When a slide table reaches the end of its outward stroke, this piece on its flank runs into a fixed shock absorber. Origin: a 4 mm pin hole in the flank, 6 mm deep and 14 mm below the table's top.

- The struck face must stand 16 mm ahead of the pin; this sets the stroke.
- Absorber axis: 3 mm above the pin, 12 mm out from the flank. Its rod is 5 mm across, its nose 12.2 mm.
- The flank has two M8 threads, 6.5 mm above the pin and 7.5 mm to either side, 10.5 mm tapped.
- Mean stopping force 800 N, 15 times a minute.
- Room: nothing above the table's top, 8 mm below the pin, 23 mm out from the flank.
- Indoors, with dust. Repair staff should be able to replace it.
- 1,500 a year.

Repeated blows from a 5 mm rod would dent soft metal. The block is milled from C45 bar, hardened and nickel plated.

It measures 32 mm along the stroke and 19 × 19 mm across. The absorber's whole nose lands on its end face, and its top is flush with the table's. Two M8 screws, at 18 N m, clamp with about 11 kN each and hold 3.4 kN by friction at 0.15, against the 800 N blow. A pin hole, 7 mm deep, sets the block's place when it is replaced.

The 13.5 mm screw recesses are 10.5 mm deep, so the heads lie below the surface. They cost strength: the struck wall is 1.75 mm thick at its thinnest, with the screw's head close behind. That spot needs an endurance test.

CAD program (CadQuery, mm):

```python
"""Stop block.

The origin lies on the table's flank, 4.5 mm above the pin: x runs along the stroke toward the struck face, y toward the table's top, z out from the flank.
"""

import math
import cadquery as cq

EDGE = 0.3  # broken edges
LEAD = 0.5  # lead-in chamfers
PIN_D, PIN_L = 4, 12  # ISO 8752 spring pins
TABLE_TOP = 55
STOP_L = 32
STOP_W = 19
STOP_H = 19
STOP_SCREW_Y, STOP_SCREW_PITCH = 47.5, 15
STOP_PIN_Y = 41
STOP_Y = TABLE_TOP - STOP_W / 2
STOP_HEAD_SINK = 10.5
SIDES = (1, -1)
DRILL_POINT = 140

block = (
    cq.Workplane("XY")
    .box(STOP_L, STOP_W, STOP_H, centered=(True, True, False))
    .edges("|Z")
    .chamfer(LEAD)
    .edges("#Z")
    .chamfer(EDGE)
)

# screw holes
block = (
    block.faces(">Z")
    .workplane(origin=(0, 0, STOP_H))
    .pushPoints([(s * STOP_SCREW_PITCH / 2, STOP_SCREW_Y - STOP_Y) for s in SIDES])
    .cboreHole(8.4, 13.5, STOP_HEAD_SINK)
    .faces(">Z")
    .edges("%CIRCLE")
    .chamfer(EDGE)
)

# pin hole
pin_depth = PIN_L / 2 + 1
pin_point = PIN_D / 2 / math.tan(math.radians(DRILL_POINT / 2))
pin_hole = (
    cq.Workplane("XZ", origin=(0, STOP_PIN_Y - STOP_Y, 0))
    .polyline([
        (0, 0),
        (PIN_D / 2 + EDGE, 0),
        (PIN_D / 2, EDGE),
        (PIN_D / 2, pin_depth),
        (0, pin_depth + pin_point),
    ])
    .close()
    .revolve(360, (0, 0), (0, 1))
)

result = block.cut(pin_hole)
```
